A camera on an underwater vehicle is swung by a round drive that sticks out sideways over an open slot in the deck. One bracket carries drive and camera from the drive's back end.

Datum: the drive's flat back face, and the deck's top.
- The drive is 52 mm across, its axis 42 mm above the deck. Four M3 screws on a 46 mm circle, at 45°, go through the bracket into it.
- The deck's edge lies 10 mm behind the datum face. Two M6 inserts, 12 mm deep, sit 30 mm behind it, 16 mm either side of the axis.
- A foam float begins 10 mm behind the face. It has a pocket over the deck that reaches to 46 mm behind the face, 64 mm wide and 14 mm high.

Load: 3.5 kg with its centre 63 mm in front of the face, three times that in knocks, and 5 N m about the drive's axis when it stalls. Sea water. Make 120 a year.

A bent angle is enough: an upright for the drive, a foot on the deck. It is laser-cut from 4 mm stainless 316, bent once at 4 mm inside radius and drilled in a jig. Two screwed plates would add a joint close to where the moment is greatest.

The upright is 52 mm wide, like the drive, and 68 mm high, level with its top. In a knock the foot bends most at the deck's edge, 73 mm from the load's centre: 3 × 3.5 × 9.81 × 73 = 7,500 N mm. The sheet's 52 × 4² / 6 = 139 mm³ makes that 54 MPa. Screw heads of 3 mm on the 4 mm upright stay inside the 10 mm before the foam.

The foot runs back 42 mm and fits the float's pocket; sheet and M6 head together are 10 mm high. Its two screws are 32 mm apart, square to the drive's axis, so a stall of 5 N m gives them about 5,000 / 32 = 156 N each.

Clearance holes of 3.4 and 6.6 mm take up the tolerance of the bend.

CAD program (build123d, mm):

```python
"""Tilt bracket."""

from build123d import *

CLEARANCE = {2.5: 2.9, 3: 3.4, 4: 4.5, 5: 5.5, 6: 6.6, 8: 9, 10: 11}
SHEET, BEND_R = 4, 4  # sheet thickness, inside radius of the bend
DECK_Z = 258
DECK_T = 20
DECK_TOP = DECK_Z + DECK_T
TILT_Z = 320
TILT_D = 52
TILT_PCD = 46
TILT_FOOT = 42
TILT_SCREWS = ((-16, 30), (16, 30))


def facing(origin, z, x):
    return Location(Plane(origin, x, z))


def circle(pcd, count, z, start=0):
    return [Rot(0, 0, start + 360 * k / count) * Pos(pcd / 2, 0, z) for k in range(count)]


def each(outer, inner):
    return [a * b for a in outer for b in inner]


def rod(d, top, bottom):
    return Solid.make_cylinder(d / 2, top - bottom, Plane.XY.offset(bottom))


class PlainHole(BasePartObject):
    """A hole that runs down from its place."""

    def __init__(self, d, depth):
        super().__init__(rod(d, 0, -depth), mode=Mode.SUBTRACT)


def angle_section(height, foot, width):
    """A bent angle across x: its upright stands on y = 0, its foot lies on z = 0."""
    face = Face(Wire.make_polygon([(-width / 2, y, z) for y, z in ((0, 0), (foot, 0), (foot, SHEET), (SHEET, SHEET), (SHEET, height), (0, height))]))
    for corner, radius in ((0, BEND_R + SHEET), (SHEET, BEND_R)):
        face = face.fillet_2d(radius, [v for v in face.vertices() if abs(v.Y - corner) + abs(v.Z - corner) < 1e-6])
    return face


def on_upright(x, z):
    return facing((x, SHEET, z), (0, 1, 0), (1, 0, 0))


axis = TILT_Z - DECK_TOP
with BuildPart() as bracket:
    extrude(angle_section(axis + TILT_D / 2, TILT_FOOT, TILT_D), TILT_D, dir=(1, 0, 0))
    with Locations(each([on_upright(0, axis)], circle(TILT_PCD, 4, 0, 45))):
        PlainHole(CLEARANCE[3], SHEET)
    with Locations([(x, y, SHEET) for x, y in TILT_SCREWS]):
        PlainHole(CLEARANCE[6], SHEET)

result = bracket.part
```
